With its filter lifted out, a pool robot has an open way to the pump's propeller, and no child's finger of 5.6 mm may get through, even pushed with 20 N. The part stands upright across a channel 189.2 mm wide at its floor and 74.8 mm high; the side walls lean out by 0.6° toward the top. The floor has a groove across the channel, 3.4 mm wide, between ribs 3 mm high; the roof, put on after this part, has one 3.5 mm wide between a lip 11 mm deep in front and a rib 3 mm deep behind. About 14 m³/h of filtered pool water passes through, and the propeller behind has a free area of 4,400 mm², which should not be throttled. Yearly quantity: 60,000.

The finger sets the slot and the pump sets how many. I choose 4.9 mm slots with 2 mm bars, in three rows of 25, each 19.5 mm high. They leave about 7,000 mm² open, of which the roof's lip covers some 800: still 1.4 times the propeller's area.

Splitting the height with two 4 mm cross bars keeps the uprights short. A 20 N push on the middle of one, 2 mm wide and 3 mm deep, gives 20 × 19.5/8 = 49 N mm over 3 mm³, or 16 MPa, which glass-filled PP carries.

Pushed between two uprights, though, a finger wedges them apart, and that sets the number of rows. In two rows of 31 mm slots, an upright would have a sideways stiffness of only 192 × 6,000 × 2 / 31.25³ = 75 N/mm. A round, wet 5.6 mm tip meets the most resistance when each has given 0.23 mm: they would then press with 17 N each on a slope of 0.3, which holds back only 2 × 17 × 0.3 = 10 N of the 20 N. At 19.5 mm the stiffness is 192 × 6,000 × 2 / 19.5³ = 311 N/mm. The uprights then press with 71 N each and hold back 2 × 71 × 0.3 = 43 N, twice the need, which leaves room for their twisting a little as well.

The plate is 188.4 × 74.5 × 3 mm. It drops into the floor's groove with 0.4 mm free at each end and is trapped when the roof comes down, so it needs no screws. At the top the leaning walls leave about 1.2 mm, still far below a finger. As a flat grid it moulds in a plain open-and-shut tool, gated on one of the cross bars.

The model, in build123d:

```python
"""Intake guard. Stands across the channel, and keeps fingers from the propeller while the filter is out.
Drawn lying flat, centred on the origin: x runs across the channel, y is up, and z goes through the plate from 0."""

from build123d import *

CUT = Mode.SUBTRACT
HOUSING_WALL = 2.2
BAY_HALF = 96.8
BLOCK = 3
BOX_TOP = 135
GUARD_T = 3
GUARD_SLOTS = (25, 4.9, 6.9)
GUIDE_Z = 215
GUARD_FOOT = BOX_TOP + BLOCK + HOUSING_WALL
GUARD = (2 * (BAY_HALF - HOUSING_WALL) - 0.8, GUIDE_Z - GUARD_FOOT - 0.3)

(count, width, pitch), rise = GUARD_SLOTS, (GUARD[1] - 16) / 3  # three rows: a finger would wedge longer uprights apart
with BuildPart() as guard:
    with BuildSketch():
        RectangleRounded(*GUARD, 2)
        with GridLocations(pitch, rise + 4, count, 3):
            RectangleRounded(width, rise, 1.5, mode=CUT)
    extrude(amount=GUARD_T)

result = guard.part
```
